Design the open-topped housing that hangs on the robot's lifting column, 200 a year. With its lid and instruments it weighs about 2.9 kg, and it must be sealed to IP45.

Datum: middle of the floor's underside; x along the rail, z up.
- Floor: four M5 at (±41, ±41) clamp it between the column's foot and the camera head's flange; M4 at (±56, 12.5); central cable way 22; well drains 5.5 at (±36, 0). Gas sensors, 37 thread, at (-88, 22) and (-88, 78); M18 ranger at (126, 105); antenna lead 9 at (96, -66); air slots 18 × 7 at (-132, -83) and (-132, -39).
- Door side, y = -123: probe guide, 45 thread, at x 107, z 38.5; two 22 mm discharge-sensor openings, at x 1, z 25.5 and x 27, z 51.5, with M3 for their plate at x -25 and 53, z 38.5; sounder, three M3 on a 52 circle round a 5 mm hole at x -105, z 38.5; microphone, 3 mm, at x -53, z 38.5.
- Aisle side, y = 123: push rod, M4 at x 107, z 31.5 and 45.5; stop button, 22, at x -50, z 50.
- Ends: M12 rangers at z 81; one 40 mm smoke sensor.
- Lid on foam: M3 at x 0 and ±130, y ±110.
- M3 on the floor: antenna, three on a 52 circle round its lead; discharge unit at (-25, -77) and (45, -77); cable junction at (76, ±13); circuit board's standoffs at x -37.5 and 45.5, y 66 and 102.
- On the leaning face at the -x end, beside the smoke sensor: air sensor, four M3, and a 3 mm hole for a breathing patch.

Stay within 424 × 362 in plan.

Many openings in thin walls, at 200 a year, point to sheet: 2 mm 5052, laser-cut, bent and powder coated. The head's weight does not load the floor, since the M5 screws pass through it from the column's foot into the head's flange. The sheet carries the equipped box, 2.9 kg or 28 N.

The floor is 286 mm long. The ends lean outward to 320 mm at 64 mm up, then stand upright; the smoke and air sensors sit on one leaning face.

All four walls turn inward at the top and form the seat for the lid's foam. On the long sides this flange is 18 mm wide and 105 mm up, with six holes for pressed-in standoffs that fix how far the foam is squeezed.

Bent corners cannot close fully, so a 0.5 mm seam stays between side and end walls, to be filled with sealant. The bend reliefs at the foot and top of each corner are wider, about 4 × 5 mm; the sealant must close them too, or the box misses IP45.

The part in FreeCAD (millimetres):

```python
"""Sensor box. The flanges of all four walls are the seat for the lid's foam."""

import math
import FreeCAD as App
import Part
from FreeCAD import Vector

RANGER_THREAD = 18
NODE_HOLES = (83, 36)
CLIP_REACH = 12.5
CARRIER_SCREW = 41
DRAIN_D, DRAINS = 5.5, [(-36, 0), (36, 0)]  # let water out of the well round the column
BOX_H = 109
BOX_L = 320
BOX_W = 246
BOX_T = 2
BOX_FLOOR_L, BOX_TOP_L, BOX_KNEE, BOX_SHOULDER = 286, 284, 64, 98
BOX_SEAM = 0.5  # the gap between an end wall and a side wall
BOX_FLANGE = 18
BOX_LID_SCREWS = [(x, y) for x in (-130, 0, 130) for y in (-110, 110)]
LID_GAP = 2
END_RETURN = 20
SENSOR_Z = 38.5  # over the box's underside: probe, transducer plate and sounder
PROBE_X = 107
GUIDE_THREAD = 45
ACTUATOR_SCREW_Z = (-7, 7)
PD_X = 14
PD_SCREW = 39
PD_DISC = 18
PD_DISCS = [(13, 13), (-13, -13)]
SOUNDER_X = -105
PUCK_PCD = 52
MIC_X = -53
UHF_AT = (96, -66)
JUNCTION_X = 76
JUNCTION_PITCH = 26
BUTTON_X = -50
BUTTON_Z = 50
BUTTON_THREAD = 22
EYES_Z = 81
DOME_Y, DOME_D, DOME_UP, VENT_Y = 77, 40, 33, 24  # on the sloped face, DOME_UP along its slope
AIR_SCREWS = [(y, s) for y in (-101, -21) for s in (9.5, 58)]
AIR_PORT = (18, 7)
AIR_PORT_X = -132
AIR_PORT_PITCH = 44
GAS_AT = [(-88, 78), (-88, 22)]
GAS_THREAD = 37
DOWN_RANGER_AT = (126, 105)
PD_UNIT_AT = (10, -77)
PD_UNIT_PITCH = 70
BOX_BOARD_AT = (4, 84)
HEAD_FLANGE_SCREWS = [(-56, CLIP_REACH), (56, CLIP_REACH)]
CLEAR = {2.5: 2.9, 3: 3.4, 4: 4.5, 5: 5.5, 6: 6.6}
CLINCH_HOLE = 4.2
X, Y, Z = Vector(1, 0, 0), Vector(0, 1, 0), Vector(0, 0, 1)
SIDES = (-1, 1)


def ring(diameter, count, start=0):
    return [(diameter / 2 * math.cos(a), diameter / 2 * math.sin(a)) for a in (math.radians(start + 360 * k / count) for k in range(count))]


def corners(size):
    return [(i * size[0] / 2, j * size[1] / 2) for i in SIDES for j in SIDES]


def holes(points, way, d, depth):
    """Cutters for holes from the points along way."""
    return [Part.makeCylinder(d / 2, depth, Vector(p), way) for p in points]


def outline(points, u, v):
    """A face through (u, v) or (u, v, corner radius), on the plane of the directions u and v."""
    path = [u * p[0] + v * p[1] for p in points]
    turns, edges = [], []
    for k, p in enumerate(path):
        radius = points[k][2] if len(points[k]) > 2 else 0
        if not radius:
            turns.append((p, p))
            continue
        a = (path[k - 1] - p).normalize()
        b = (path[(k + 1) % len(path)] - p).normalize()
        half = a.getAngle(b) / 2
        start, stop = p + a * (radius / math.tan(half)), p + b * (radius / math.tan(half))
        middle = p + (a + b).normalize() * (radius / math.sin(half) - radius)
        turns.append((start, stop))
        edges.append((k, Part.Arc(start, middle, stop).toShape()))
    arcs, edges = dict(edges), []
    for k, (start, stop) in enumerate(turns):
        if k in arcs:
            edges.append(arcs[k])
        edges.append(Part.LineSegment(stop, turns[(k + 1) % len(turns)][0]).toShape())
    return Part.Face(Part.Wire(edges))


def mirrored(half):
    """The points of one half, then their images in u = 0."""
    return [*half, *[(-p[0], *p[1:]) for p in half[::-1] if p[0]]]


def bent(points, t, u, v):
    """Section of a sheet whose outer face runs through the points, with the metal to its left and every bend to the left."""
    path, near, far = [Vector(p[0], p[1], 0) for p in points], [], []
    for k, p in enumerate(path):
        n, m = [Z.cross(path[i + 1] - path[i]).normalize() for i in (max(k - 1, 0), min(k, len(path) - 2))]
        q = p + (n + m) * (t / (1 + n.dot(m)))
        radii = (2 * t, t) if 0 < k < len(path) - 1 else (0, 0)
        near.append((p.x, p.y, radii[0]))
        far.append((q.x, q.y, radii[1]))
    return outline(near + far[::-1], u, v)


def both_ways(face, way, reach):
    """Extrudes the face by reach to each side."""
    return face.translated(way * -reach).extrude(way * (2 * reach))


def slot(point, long, wide, depth):
    """Cutter for a round-ended slot along y, from the underside up."""
    x, y = point
    r, h = wide / 2, (long - wide) / 2
    a, b = Vector(x + r, y - h, 0), Vector(x + r, y + h, 0)
    c, d = Vector(x - r, y + h, 0), Vector(x - r, y - h, 0)
    wire = Part.Wire([
        Part.LineSegment(a, b).toShape(),
        Part.Arc(b, Vector(x, y + h + r, 0), c).toShape(),
        Part.LineSegment(c, d).toShape(),
        Part.Arc(d, Vector(x, y - h - r, 0), a).toShape(),
    ])
    return Part.Face(wire).extrude(Z * depth)


BOX_SLOPE = Vector(BOX_FLOOR_L / 2 - BOX_L / 2, 0, BOX_KNEE).normalize()
SLOPE_OUT = Vector(-BOX_SLOPE.z, 0, BOX_SLOPE.x)


def on_slope(y, up):
    """A point on the sloped face at the box's -x end."""
    return Vector(-BOX_FLOOR_L / 2, y, 0) + BOX_SLOPE * up


SOUNDER_SCREWS = [(SOUNDER_X + x, SENSOR_Z + z) for x, z in ring(PUCK_PCD, 3, 90)]
UHF_SCREWS = [(UHF_AT[0] + x, UHF_AT[1] + y) for x, y in ring(PUCK_PCD, 3, 90)]
JUNCTION_SCREWS = [(JUNCTION_X, s * JUNCTION_PITCH / 2) for s in SIDES]
AIR_MIDDLE = tuple(sum(p[k] for p in AIR_SCREWS) / 4 for k in (0, 1))
AIR_PORTS = [(AIR_PORT_X, AIR_MIDDLE[0] + s * AIR_PORT_PITCH / 2) for s in SIDES]
PD_UNIT_SCREWS = [(PD_UNIT_AT[0] + s * PD_UNIT_PITCH / 2, PD_UNIT_AT[1]) for s in SIDES]
BOX_BOARD_POSTS = [(BOX_BOARD_AT[0] + x, BOX_BOARD_AT[1] + y) for x, y in corners(NODE_HOLES)]
LID_SLOPE = Vector(BOX_TOP_L / 2 - BOX_L / 2, BOX_H - BOX_SHOULDER, 0).normalize()
BOX_SEAT, BOX_EAVE = BOX_H - BOX_T - LID_GAP, BOX_SHOULDER + (BOX_T + LID_GAP) / LID_SLOPE.x


def on_seat(up):
    """A point (x, z) on the sloped seat for the lid, at the box's +x end."""
    return (BOX_L / 2 + LID_SLOPE.x * up, BOX_EAVE + LID_SLOPE.y * up)


BOX_END_WALL = [(BOX_L / 2, BOX_KNEE), (BOX_L / 2, BOX_EAVE), on_seat(END_RETURN)]
BOX_CHEEK_EDGE = [(-on_slope(0, 6).x, 2 * BOX_T + 1), *BOX_END_WALL]  # the cut edge of a side wall at the +x end, from the floor up

side, foot, end, top = BOX_W / 2, BOX_FLOOR_L / 2, BOX_L / 2, BOX_SEAT
run, bend, lip = foot - 4, 2 * BOX_T, BOX_END_WALL[-1]
low, wall = on_slope(0, 6), BOX_END_WALL

box = both_ways(bent([(BOX_FLANGE - side, top), (-side, top), (-side, 0), (side, 0), (side, top), (side - BOX_FLANGE, top)], BOX_T, Y, Z), X, run)
sheets = [both_ways(bent([(low.x, low.z), (-foot, 0), (foot, 0), (-low.x, low.z)], BOX_T, X, Z), Y, side - bend - 1)]
cheek = mirrored([*BOX_CHEEK_EDGE, (lip[0], top - bend - 1)])
cuts = []
for s in SIDES:
    sheets.append(both_ways(bent([(s * x, z) for x, z in ((-low.x, low.z), *wall)][::s], BOX_T, X, Z), Y, side - BOX_T - BOX_SEAM))
    sheets.append(outline(cheek, X, Z).translated(Y * (s * side)).extrude(Y * (-s * BOX_T)))
    cuts += holes([(s * end, 0, EYES_Z)], X * -s, 12.3, BOX_T)
box = box.multiFuse(sheets).removeSplitter()

cuts += holes([(x, y, top) for x, y in BOX_LID_SCREWS], Z * -1, CLINCH_HOLE, BOX_T)
for points, d in (([(PROBE_X, SENSOR_Z)], GUIDE_THREAD + 0.3), ([(PD_X + s * PD_SCREW, SENSOR_Z) for s in SIDES], CLINCH_HOLE),
                  ([(PD_X + x, SENSOR_Z + z) for x, z in PD_DISCS], PD_DISC + 4), (SOUNDER_SCREWS, CLEAR[3]), ([(SOUNDER_X, SENSOR_Z)], 5), ([(MIC_X, SENSOR_Z)], 3)):
    cuts += holes([(x, -side, z) for x, z in points], Y, d, BOX_T)
cuts += holes([(PROBE_X, side, SENSOR_Z + z) for z in ACTUATOR_SCREW_Z], Y * -1, CLEAR[4], BOX_T)
cuts += holes([(BUTTON_X, side, BUTTON_Z)], Y * -1, BUTTON_THREAD + 0.3, BOX_T)
for points, d in (([(DOME_Y, DOME_UP)], DOME_D + 0.3), ([(VENT_Y, DOME_UP)], 3), (AIR_SCREWS, CLEAR[3])):
    cuts += holes([on_slope(*p) for p in points], SLOPE_OUT * -1, d, BOX_T)
for points, d in (([(0, 0)], 22), (corners((2 * CARRIER_SCREW,) * 2), CLEAR[5]), (HEAD_FLANGE_SCREWS, CLEAR[4]), (GAS_AT, GAS_THREAD + 0.3),
                  ([DOWN_RANGER_AT], RANGER_THREAD + 0.3), (PD_UNIT_SCREWS + UHF_SCREWS + JUNCTION_SCREWS, CLEAR[3]), (BOX_BOARD_POSTS, CLINCH_HOLE),
                  ([UHF_AT], 9), (DRAINS, DRAIN_D)):
    cuts += holes([(x, y, 0) for x, y in points], Z, d, BOX_T)
cuts += [slot(p, *AIR_PORT, BOX_T) for p in AIR_PORTS]

result = box.cut(cuts)
Part.show(result)
```
